Two round bars along the front of a conveyor carry the gates that stop bottle carriers. Design the bracket that holds both bars at either end; one design should serve left and right.

Datum: the outer face of the conveyor's side plate, and the height midway between the bars.

- Bars: 14 mm in diameter, 60 apart one above the other, axes 47 in front of the plate. They are pushed in endwise and must not creep.
- Side plate: 2 mm stainless sheet with four 9 mm holes, 50 apart along it and 66 in height, half of them 33 above the datum and half 33 below. It ends 66 below the datum. Screw heads begin 59 above it.
- Load: each gate pushes across the lane with 370 N, 152 above the datum. With both jammed, the nearer bracket takes 370 x (0.91 + 0.17) = 400 N, and 400 x 0.152 = 61 N m.

It is hosed daily. We need 120 a year.

The bracket must carry a tipping load into thin sheet, so it is shaped like a T: a narrow web for the bars and a broad flange on the plate. It is sawn from 6061 bar and milled down to the flange, which suits 120 a year and needs no welding that could pull the bars out of line.

The flange is 70 x 90 and 10 thick. It spreads the 61 N m over the sheet and holds four M8 threads, which 2 mm of sheet couldn't. The screws go in from inside the conveyor.

The web is 20 thick and 90 high. Behind the bars' holes, bending puts 61,000 / (20 x 90² / 6) = 2.3 MPa on it.

The bars' holes are reamed to 14.03, so that both bars slide in and stay parallel. An M6 thread from above and one from below take set screws that lock them. The block is symmetrical, so it fits both ends.

CAD program (build123d, mm):

```python
"""Gate end block. Origin: midway between the bars' axes, in the web's middle. The side plate's outer face lies at y = 47."""

import math
from build123d import *

X, Y, Z = Vector(1, 0, 0), Vector(0, 1, 0), Vector(0, 0, 1)
SIDES = (-1, 1)
CUT = Mode.SUBTRACT
SLIDE = 0.03  # a reamed hole that slides on bright or ground bar is so much wider


def at(point, way=Z, x=None):
    """The place whose z axis points along way, and whose x axis along x."""
    return Plane(Vector(point), x_dir=x or (Y if abs(Vector(way).X) > 0.9 else X), z_dir=way).location


def square(a, b=None, z=0, x=0, y=0):
    """The corners of a pattern a by b about (x, y)."""
    return [(x + i * a / 2, y + j * (b or a) / 2, z) for i in SIDES for j in SIDES]


def outline(points):
    """A face through corners (u, v) or (u, v, radius)."""
    corners, ends = [Vector(p[0], p[1]) for p in points], []
    for k, (p, here) in enumerate(zip(points, corners)):
        if len(p) < 3 or not p[2]:
            ends.append([here])
            continue
        back, ahead = (corners[k - 1] - here).normalized(), (corners[(k + 1) % len(points)] - here).normalized()
        half = math.acos(back.dot(ahead)) / 2
        leg = p[2] / math.tan(half)
        ends.append([here + back * leg, here + (back + ahead).normalized() * (p[2] / math.sin(half) - p[2]), here + ahead * leg])
    edges = []
    for before, this in zip(ends[-1:] + ends, ends):
        if (this[0] - before[-1]).length > 1e-6:
            edges.append(Edge.make_line(before[-1], this[0]))
        if len(this) == 3:
            edges.append(Edge.make_three_point_arc(*this))
    return Face(Wire(edges))


def rect(u0, u1, v0, v1, r=0):
    return [(u0, v0, r), (u1, v0, r), (u1, v1, r), (u0, v1, r)]


def prism(axis, points, a, b, mode=Mode.ADD):
    """An outline extruded from a to b along an axis. Its corners are (y, z) for X, (x, z) for Y and (x, y) for Z."""
    plane, way = {"X": (Plane.YZ, X), "Y": (Plane.XZ, Y), "Z": (Plane.XY, Z)}[axis]
    extrude(Pos(way * min(a, b)) * plane.location * outline(points), abs(b - a), dir=way, mode=mode)


def block(x0, x1, y0, y1, z0, z1, mode=Mode.ADD):
    prism("Z", rect(x0, x1, y0, y1), z0, z1, mode)


def boss(points, way, d, length, mode=Mode.ADD):
    """Round bosses that rise from the points along way."""
    with Locations(*[at(p, way) for p in points]):
        Cylinder(d / 2, length, align=(Align.CENTER, Align.CENTER, Align.MIN), mode=mode)


def drill(points, way, d, depth):
    """Holes that go in at the points along way; tapped holes are drawn at the thread's diameter."""
    boss(points, way, d, depth, CUT)


LOOP_Y, LOOP_R = -320, 165  # the conveyor's middle line and half width
GATE_BAR_Y = -532
GATE_BAR_D = 14
GATE_BARS = 60
GATE_BLOCK_H = 90
GATE_END_W = 20
GATE_FLANGE_W = 70
GATE_FLANGE_T = 10
GATE_END_BOLTS = square(50, 66)


def gate_bar_holes(y, width):
    """Holes for the two bars, and their set screws from above and below."""
    for s in SIDES:
        drill([(-width / 2, y, s * GATE_BARS / 2)], X, GATE_BAR_D + SLIDE, width)
        drill([(0, y, s * GATE_BARS / 2)], s * Z, 6, GATE_BLOCK_H)


reach = LOOP_Y - LOOP_R - GATE_BAR_Y
with BuildPart() as part:
    block(-GATE_END_W / 2, GATE_END_W / 2, -22, reach, -GATE_BLOCK_H / 2, GATE_BLOCK_H / 2)
    block(-GATE_FLANGE_W / 2, GATE_FLANGE_W / 2, reach - GATE_FLANGE_T, reach, -GATE_BLOCK_H / 2, GATE_BLOCK_H / 2)
    gate_bar_holes(0, GATE_END_W)
    drill([(x, reach, z) for x, z, _ in GATE_END_BOLTS], -Y, 8, GATE_FLANGE_T)

result = part.part
```
